A floor-cleaning machine is jacked up on a square steel post behind each rear wheel. The post hangs from a frame rail and needs propping sideways against the chassis plate.
- Datum: the plate's flat underside. The post's flat inner face runs from 40 to 160 mm below it, square to it, and is 40 mm wide.
- The plate is free for 170 mm inward from that face, from the post's front edge to 6 mm behind the post's middle. Further back, a horn is screwed under the plate on the left, and a 60 mm pipe hole is cut in it on the right.
- A hose end hangs 17 mm below the plate, 57 mm inward from the post.
- With the machine on the jack, the post's foot may be pushed inward or outward with 500 N.
- Wet floor, detergent splashes.
- 600 a year.

A straight bar at 45° is the simplest prop: it takes the sideways push along its own axis. I set its lower end 142 mm below the plate, only 18 mm above the post's foot, so little of the post is left to bend. It also passes well under the hose end.

Taking moments about the post's top, 500 N at the foot becomes 500 × 120 / 102 = 588 N at the joint, and 588 / cos 45° = 832 N in the bar. A 10 mm round bar of S235 carries that at 11 MPa. Over its length of 201 mm Euler's formula gives 25 kN for buckling, but the bar yields at 18 kN, so it is too stocky for that formula. Johnson's gives about 15 kN, still 18 times the load.

It is sawn from stock with a 45° mitre at each end, one to lie against the post and the other against the plate. Both ends are welded, and the bar is powder-coated with the frame.

The part in CadQuery (millimetres):

```python
"""Post brace, drawn lying along x. The origin is the middle of its lower end, on the post's face; y points inward and down, away from the corner.
SKIRT_Z, PLATE_Z and BRACE_Z are heights above the floor: the plate's top, its underside (the datum) and the brace's lower end."""

import math
import cadquery as cq

SKIRT_Z = 298
PLATE_T = 6
PLATE_Z = SKIRT_Z - PLATE_T
BRACE_D = 10
BRACE_Z = 150
BRACE_L = (PLATE_Z - BRACE_Z) / math.sin(math.radians(45))

outline = (
    cq.Workplane("XY")
    .polyline([
        (BRACE_D, -BRACE_D),
        (BRACE_L - BRACE_D, -BRACE_D),
        (BRACE_L + BRACE_D, BRACE_D),
        (-BRACE_D, BRACE_D),
    ])
    .close()
    .extrude(BRACE_D, both=True)
)

brace = (
    cq.Workplane("YZ", origin=(-BRACE_D, 0, 0))
    .circle(BRACE_D / 2)
    .extrude(BRACE_L + 2 * BRACE_D)
    .intersect(outline)
)

result = brace
```
